On a drone's landing gear, each bent leg meets a straight skid tube end to end. This part joins them from inside.

Requirements, measured from the butt joint:
- Both tubes are 18 mm outside and 15 mm inside.
- The leg is straight for 21 mm, then bends. The skid tube is straight throughout.
- Each tube has one 3.4 mm hole for an M3 screw, both on the same side: 12 mm from the joint in the leg, 4 mm in the skid tube. The screws must find their thread in this part, since no hand reaches inside.
- A hard landing puts 120 N across the joint, up to 20 mm away from it.
- Wet grass, mud and pesticide.
- 4,000 a year.

The joiner is a plug turned from thick aluminium 6061-T6 tube, 14.8 mm across, so it slides into the 15 mm bores with 0.2 mm to spare. Chamfers of 0.8 mm at both ends lead it in.

It is 42 mm long but not centred on the joint. It reaches 19 mm into the leg, 2 mm short of the bend, and 23 mm into the skid tube, where there is room.

The 7 mm bore saves weight and leaves a wall of 3.9 mm, nearly eight turns of M3. The two tapped holes are 16 mm apart in one line, so a single drilling set-up does both.

In a hard landing, 120 N x 20 mm = 2.4 N m. At a screw hole the section modulus is about 230 mm³, which gives 10 MPa.

The model, in build123d:

```python
"""Skid joiner. Lies inside the leg and the skid tube.

z runs along the tubes, toward the leg. z = 0 is midway between the screws; the butt joint is at z = -4.
"""

import math
from collections import namedtuple
from build123d import *

COLLAR_SCREW = 8
JOINER_D, JOINER_LENGTH, JOINER_SHIFT = 14.8, 42, 6
Bore = namedtuple("Bore", "at along d depth tap tap_depth ream", defaults=(0, 0, 0))
SUB = Mode.SUBTRACT


def tan(degrees):
    return math.tan(math.radians(degrees))


def outline(points, r=0, inset=0):
    """A polygon with round corners, drawn in by inset."""
    area = sum(a[0] * b[1] - b[0] * a[1] for a, b in zip(points, points[1:] + points[:1]))
    with BuildSketch() as sketch:
        Polygon(*(points if area > 0 else points[::-1]), align=None)
        if inset:
            offset(amount=-inset, kind=Kind.INTERSECTION)
        if r:
            fillet(sketch.vertices(), r)
    return sketch.sketch


def lathe(profile, at=(0, 0), mode=Mode.ADD, plane=Plane.XY):
    """Revolves (radius, height) corners about the plane's normal."""
    place = plane.location * Pos(*at)
    return revolve(place * (Plane.XZ * outline(profile)), Axis.Z.located(place), mode=mode)


def drill(holes):
    for hole in holes:
        r, point = (hole.ream or hole.d) / 2, hole.d / 2 / tan(59)
        thread = [(hole.tap / 2, 0), (hole.tap / 2, hole.tap_depth), (r, hole.tap_depth)] if hole.tap else [(r, 0)]
        lathe([(0, 0), *thread, (r, hole.depth - point), (0, hole.depth)], mode=SUB, plane=Plane(hole.at, z_dir=hole.along))


def tapped(at, along, depth, size=3):
    """A metric hole with so much thread, drilled three pitches deeper."""
    pitch = {3: 0.5, 4: 0.7, 5: 0.8}[size]
    return Bore(at, along, size - pitch, depth + 3 * pitch + 0.3 * size, size, depth)


JOINER_BORE, JOINER_ENDS = 7, (-JOINER_LENGTH / 2 - JOINER_SHIFT, JOINER_LENGTH / 2 - JOINER_SHIFT)
JOINER_HOLES = [tapped((0, JOINER_D / 2, z), (0, -1, 0), 5.5) for z in (-COLLAR_SCREW, COLLAR_SCREW)]

r, (z0, z1) = JOINER_D / 2, JOINER_ENDS
with BuildPart() as joiner:
    lathe([(JOINER_BORE / 2, z0), (r - 0.8, z0), (r, z0 + 0.8), (r, z1 - 0.8), (r - 0.8, z1), (JOINER_BORE / 2, z1)])
    drill(JOINER_HOLES)

result = joiner.part
```
